- Carries four nests, each holding a phone shell by vacuum while glue is laid round its rim. Two per machine, 300 a year.
- Datum: middle and top of the plate below, which is 306 x 164 mm.
- Plate: 6 mm dowels 143 left and right, 3 mm proud; M5 threads at 80 either side, 66 front and back.
- Nests: 49.8 x 92.8 mm, 6 mm corners, 11.5 thick, centred 12 behind the middle at 40 and 120 either side. Their tops belong 28 up. Each has two M4 screws, 32 ahead of and behind its centre, and in the middle of its front edge a round notch, 16 wide and 5 deep, for a fingertip.
- A 20 mm suction cup rises from the plate through each nest's centre.
- Shells, 52 x 95 mm, hang round the nests down to 25 up. A bare finger lifts them from the front.
- Load: 100 N downward. Humid rooms, glue, solvent wipes.
- Both fixtures must have the same nest pitch.

Phenolic laminate will not scratch a shell and stands solvent, but it swells in damp air. The left dowel therefore gets a round hole, and the right one a 9 mm slot that lets the length change.

The block is 25 mm thick. Pockets 57 x 100 mm and 7 mm deep leave 2.5 mm round each shell, so that its lower rim does not touch. In each pocket's floor a seat 1.5 mm deep places the nest with 0.06 mm of play, and brings its top to 28 mm. All four seats are milled in one set-up, which keeps the pitch alike; the M4 screws only hold down.

In front of each nest a recess 12 mm deep, 32 mm wide at its front and 18 mm at the shell, lets a fingertip under the shell's edge. A 22 mm bore clears each cup.

The M5 heads are sunk 12.5 mm. Three slots, 14 mm wide, run in from the rear edge; the rear screws sit in the outer two.

CAD program (build123d, mm):

```python
"""Fixture."""

from build123d import *

PX = (1, 0, 0)
PY = (0, 1, 0)
PZ = (0, 0, 1)
NZ = (0, 0, -1)
CENTRE = [(0, 0)]


def both(offset, about=0):
    return [about - offset, about + offset]


def row(count, pitch, about=0):
    return [about + (k - (count - 1) / 2) * pitch for k in range(count)]


def grid(firsts, seconds):
    return [(a, b) for a in firsts for b in seconds]


def around(centres, pattern):
    return [(a + da, b + db) for a, b in centres for da, db in pattern]


PITCH = {3: 0.5, 4: 0.7, 5: 0.8, 6: 1, 8: 1.25}
CORE = {3: 2.5, 4: 3.3, 5: 4.2, 6: 5, 8: 6.8}
CLEAR = {3: 3.4, 4: 4.5, 5: 5.5, 6: 6.6, 8: 9}
HEAD_D = {3: 5.5, 4: 7, 5: 8.5, 6: 10, 8: 13}
SUNK = {m: m + 0.5 for m in HEAD_D}
LEAD_IN = 0.5
DOWEL_SLIP = 6.02
DOWEL_PILOT, DOWEL_PROUD = 5.8, 4
TABLE_SIZE, VACUUM_T, FIXTURE_SIZE = (312, 170, 12), 20, (306, 164, 25)
FIXTURE_SCREWS = grid(both(80), both(66))
FIXTURE_DOWELS = grid(both(143), [0])
FIXTURE_SLOT = 9  # the left dowel places the fixture; the right one, in a slot of this length, lets the laminate swell
HEAD_PITCH, NEST_Y = 80, 12
NESTS = grid(row(4, HEAD_PITCH), [NEST_Y])
SHELL_SIZE = (52, 95, 4)
SHELL_WALL = 1
SHELL_R = 6
NEST_POCKET = (57, 100, 7)
NEST_SCREWS = grid([0], both(32))
NEST_SIZE = [size - 2 * SHELL_WALL - 0.2 for size in SHELL_SIZE[:2]]
NEST_SUNK, NEST_SLIP = 1.5, 0.06  # a close seat in the pocket's floor places each nest
FINGER_AT, FINGER_SIZE, FINGER_NECK, FINGER_DEPTH, RELIEF = -62, (32, 16), (40, 18), 12, (14, 50)
CUP_D = 20
VACUUM_Z = TABLE_SIZE[2]
FIXTURE_Z = VACUUM_Z + VACUUM_T
NEST_Z = FIXTURE_Z + FIXTURE_SIZE[2] - NEST_POCKET[2] - NEST_SUNK


def on(face, level, points=CENTRE):
    """Places on the face that looks toward `face` at that level; each place's z points out of the face."""
    axis = [abs(v) for v in face].index(1)
    return [Plane((*p[:axis], level, *p[axis:]), x_dir=PY if axis == 0 else PX, z_dir=face).location for p in points]


def span(size):
    return sorted(size) if isinstance(size, (tuple, list)) else both(size / 2)


def prism(sketch, axis, length, mode=Mode.ADD):
    """Extrudes a sketch drawn in the other two coordinates along an axis."""
    start, end = span(length)
    plane = {PX: Plane.YZ.offset(start), PY: Plane.XZ.offset(-start), PZ: Plane.XY.offset(start)}[axis]
    extrude(plane * sketch, amount=end - start, dir=axis, mode=mode)


def outline(*corners):
    """A polygon; a corner's third number is its radius."""
    if sum(a[0] * b[1] - a[1] * b[0] for a, b in zip(corners, corners[1:] + corners[:1])) < 0:
        corners = corners[::-1]
    with BuildSketch() as sketch:
        Polygon(*(c[:2] for c in corners), align=None)
        for x, y, radius in (c for c in corners if len(c) == 3):
            fillet(sketch.vertices().sort_by_distance((x, y, 0))[0], radius)
    return sketch.sketch


def pads(points, width, height, radius=0):
    with BuildSketch() as sketch:
        with Locations(*points):
            RectangleRounded(width, height, radius) if radius else Rectangle(width, height)
    return sketch.sketch


def slots(points, length, width, turn=0):
    with BuildSketch() as sketch:
        with Locations(*points):
            SlotOverall(length, width, rotation=turn)
    return sketch.sketch


def turned(places, *rim, mode=Mode.ADD):
    """A round body at each place, through (diameter, z) of its rim."""
    corners = [(0, rim[0][1]), *((d / 2, z) for d, z in rim if d), (0, rim[-1][1])]
    with BuildPart(mode=Mode.PRIVATE) as body:
        revolve(Plane.XZ * outline(*corners), Axis.Z)
    with Locations(*places):
        add(body.part, mode=mode)


def stepped(places, start, *steps, mode=Mode.ADD):
    """A shaft from z = start; each step is (diameter, the z where it ends)."""
    starts = [start, *(z for _, z in steps)]
    turned(places, *(p for (d, z), z0 in zip(steps, starts) for p in ((d, z0), (d, z))), mode=mode)


def drilled(places, d, depth):
    stepped(places, 0, (d, -depth), mode=Mode.SUBTRACT)


def tapped(places, m, depth):
    stepped(places, 0, (m, -depth), (CORE[m], -depth - 2 * PITCH[m]), mode=Mode.SUBTRACT)


def counterbored(places, m, depth, sunk=None):
    stepped(places, 0, (HEAD_D[m] + 1, -(sunk or SUNK[m])), (CLEAR[m], -depth), mode=Mode.SUBTRACT)


def seat(places, d, depth):
    """An H7 bore with its lead-in."""
    turned(places, (d + 2 * LEAD_IN, 0), (d, -LEAD_IN), (d, -depth), mode=Mode.SUBTRACT)


def dowel_hole(places, depth=DOWEL_PROUD + 1):
    """A blind reamed hole that slips over a dowel."""
    seat(places, DOWEL_SLIP, depth)
    drilled(places, DOWEL_PILOT, depth + 0.5)


FIXTURE_SUNK = NEST_POCKET[2] + SUNK[5]


def nest_seats():
    floor = NEST_Z - FIXTURE_Z
    with BuildPart() as seats:
        prism(pads(NESTS, *(size + NEST_SLIP for size in NEST_SIZE), SHELL_R), PZ, (floor, floor + NEST_SUNK))
    return seats.part


def fixture_slot():
    with BuildPart() as slot:
        prism(slots(FIXTURE_DOWELS[1:], FIXTURE_SLOT, DOWEL_SLIP), PZ, (0, DOWEL_PROUD + 1))
    return slot.part


seats = True

width, length, thickness = FIXTURE_SIZE
sunk, fingers = (thickness - NEST_POCKET[2], thickness), [(x, FINGER_AT) for x, _ in NESTS]
with BuildPart() as fixture:
    prism(pads(CENTRE, width, length, 5), PZ, (0, thickness))
    prism(pads(NESTS, *NEST_POCKET[:2], SHELL_R + 2.5), PZ, sunk, Mode.SUBTRACT)
    if seats:
        for hollow, mouth in ((nest_seats(), -1), (fixture_slot(), 0)):
            add(hollow, mode=Mode.SUBTRACT)
            chamfer(fixture.edges(Select.LAST).group_by(Axis.Z)[mouth], LEAD_IN)
    for recess in (slots(fingers, *FINGER_SIZE), slots(around(fingers, [(0, FINGER_SIZE[1] - 2)]), *FINGER_NECK, 90)):
        prism(recess, PZ, (thickness - FINGER_DEPTH, thickness), Mode.SUBTRACT)
    prism(slots(grid(row(3, HEAD_PITCH), [length / 2]), 2 * RELIEF[1], RELIEF[0], 90), PZ, sunk, Mode.SUBTRACT)
    counterbored(on(PZ, thickness, FIXTURE_SCREWS), 5, thickness, FIXTURE_SUNK)
    drilled(on(PZ, sunk[0], NESTS), CUP_D + 2, sunk[0])
    tapped(on(PZ, sunk[0], around(NESTS, NEST_SCREWS)), 4, 12)
    dowel_hole(on(NZ, 0, FIXTURE_DOWELS[:1]))

result = fixture.part
```
